The front of a small outdoor vehicle needs a closing panel that carries two headlamps and shows no screws from ahead; 200 a year. Measure y forward from the vehicle's middle and z from the floor. Posts 30 square stand at y = 702 with outer faces at x = ±352 and M6 threads there at z = 250 and 385. A 16 mm round boss for the side skin stands out from each of these faces at y = 700, z = 299. Each lamp has a 90 mm body and a 102 mm flange, centred at x = ±273, z = 322, and is clamped from behind. Above, a deck's 2 mm lip slopes down forwards at 37.5 degrees, 11 long, its upper face starting at y = 713, z = 470. A foam tape 4 thick must be squeezed under it to about 2.8, so that rain runs off outside. A bumper shelf lies below at z = 210, and the side skins begin at x = ±355.

Screws from the sides keep the front clean, so the panel is a 2 mm 5052 sheet, 708 wide, with two ears folded back on each side. The ears lie on the posts' outer faces, one below the boss and one above it, and have 7 mm holes, which forgive the welded frame.

The face stands at y = 756 from z = 212 to 431. Above it a 56 mm bevel runs back at the lip's own 37.5 degrees and passes under it, which leaves a gap of 2.7 to 2.8 for the tape.

So large a flat sheet would drum. Four ribs 4 high stiffen it: two long ones of 650 above and below the lamps, and two of 366 between them. The turret punches the outline and the 90.5 mm lamp holes and forms the ribs with a standard tool, so no die is bought. Folding comes last, then black powder coat.

The part in FreeCAD (millimetres):

```python
"""Nose panel."""

import math
import FreeCAD as App
import Part
from FreeCAD import Vector

M6_WIDE = 7  # ISO 273 coarse, where a folded sheet meets the welded frame
SKIN = 2
NOSE_Z = 431
PANEL_HALF, PANEL_Y, PANEL_BOTTOM, BEVEL_ANGLE = 354, 756, 212, 37.5
BEVEL_L = 56
PANEL_EARS, PANEL_SCREW_Z = ((222, 284), (344, 420)), (250, 385)
LAMP_X = 273
LAMP_Z = 322
LAMP_HOLE = 90.5
RIB_W, RIB_H, RIB_R = 7, 4, 2
LONG_RIB, LONG_RIB_Z = 650, (233, 386)
SHORT_RIB, SHORT_RIB_Z = 366, (284, 335)
TUBE = 30
END_Y = 694
POST_Y = END_Y + 8  # corner posts and low crossbars stand clear of the tyres at full lock
H = TUBE / 2
X = Vector(1, 0, 0)
Y = Vector(0, 1, 0)
Z = Vector(0, 0, 1)
BOTH = (-1, 1)


def folded(t, start, corner, end, width):
    """A sheet with one bend, from the corners of its outer faces, extruded along its width."""
    u, v = (start - corner).normalize(), (end - corner).normalize()
    half = u.getAngle(v) / 2
    radius = 2 * t
    back = radius / math.tan(half)
    middle = (u + v).normalize()
    centre = corner + middle * (radius / math.sin(half))
    a, b = corner + u * back, corner + v * back
    in_a, in_b = (centre - a).normalize() * t, (centre - b).normalize() * t
    edges = [
        Part.LineSegment(start, a).toShape(),
        Part.Arc(a, centre - middle * radius, b).toShape(),
        Part.LineSegment(b, end).toShape(),
        Part.LineSegment(end, end + in_b).toShape(),
        Part.LineSegment(end + in_b, b + in_b).toShape(),
        Part.Arc(b + in_b, centre - middle * (radius - t), a + in_a).toShape(),
        Part.LineSegment(a + in_a, start + in_a).toShape(),
        Part.LineSegment(start + in_a, start).toShape(),
    ]
    return Part.Face(Part.Wire(edges)).extrude(width)


UP_BEVEL = Vector(0, -math.cos(math.radians(BEVEL_ANGLE)), math.sin(math.radians(BEVEL_ANGLE)))


def end_panel():
    """An upright face with a bevelled top, and two ears a side that reach back to the corner posts."""
    x, back = PANEL_HALF, POST_Y - H
    top = Vector(-x, PANEL_Y, NOSE_Z)
    panel = folded(SKIN, Vector(-x, PANEL_Y, PANEL_BOTTOM), top, top + UP_BEVEL * BEVEL_L, X * (2 * x))
    root = x - 2.5 * SKIN  # the bend reliefs end here
    notches, ears = [], []
    for s in BOTH:
        for low, high in PANEL_EARS:
            corner = Vector(root if s > 0 else -root - 10, PANEL_Y - 2 * SKIN, low - SKIN)
            notches.append(Part.makeBox(10, 3 * SKIN, high - low + 2 * SKIN, corner))
            ears.append(folded(SKIN, Vector(s * root, PANEL_Y, low), Vector(s * x, PANEL_Y, low), Vector(s * x, back, low), Z * (high - low)))
    panel = panel.cut(notches).multiFuse(ears).removeSplitter()
    screws = [Part.makeCylinder(M6_WIDE / 2, 2 * x + 2, Vector(-x - 1, POST_Y, z), X) for z in PANEL_SCREW_Z]
    return panel.cut(screws)


def rib(length, y, z):
    """A rib with 45 degree flanks that rises from y, with a straight foot below it."""
    foot = SKIN / 2
    long, wide = length + 2 * RIB_H, RIB_W + 2 * RIB_H
    block = Part.makeBox(long, RIB_H + foot, wide, Vector(-long / 2, y - foot, z - wide / 2))
    corners = [e for e in block.Edges if e.BoundBox.YLength > RIB_H]
    block = block.makeFillet(RIB_R + RIB_H, corners)
    rim = [e for e in block.Edges if e.CenterOfMass.y > y + RIB_H - 0.1]
    return block.makeChamfer(RIB_H, rim)


RIBS = [(LONG_RIB, z) for z in LONG_RIB_Z] + [(SHORT_RIB, z) for z in SHORT_RIB_Z]  # the long ribs keep their height to their ends, as the turret's tool leaves them

part = end_panel()
part = part.multiFuse([rib(length, PANEL_Y, z) for length, z in RIBS]).removeSplitter()
part = part.cut([rib(length, PANEL_Y - SKIN, z) for length, z in RIBS])
part = part.cut([Part.makeCylinder(LAMP_HOLE / 2, SKIN + 2, Vector(s * LAMP_X, PANEL_Y + 1, LAMP_Z), -Y) for s in BOTH])

result = part.removeSplitter()
Part.show(result)
```
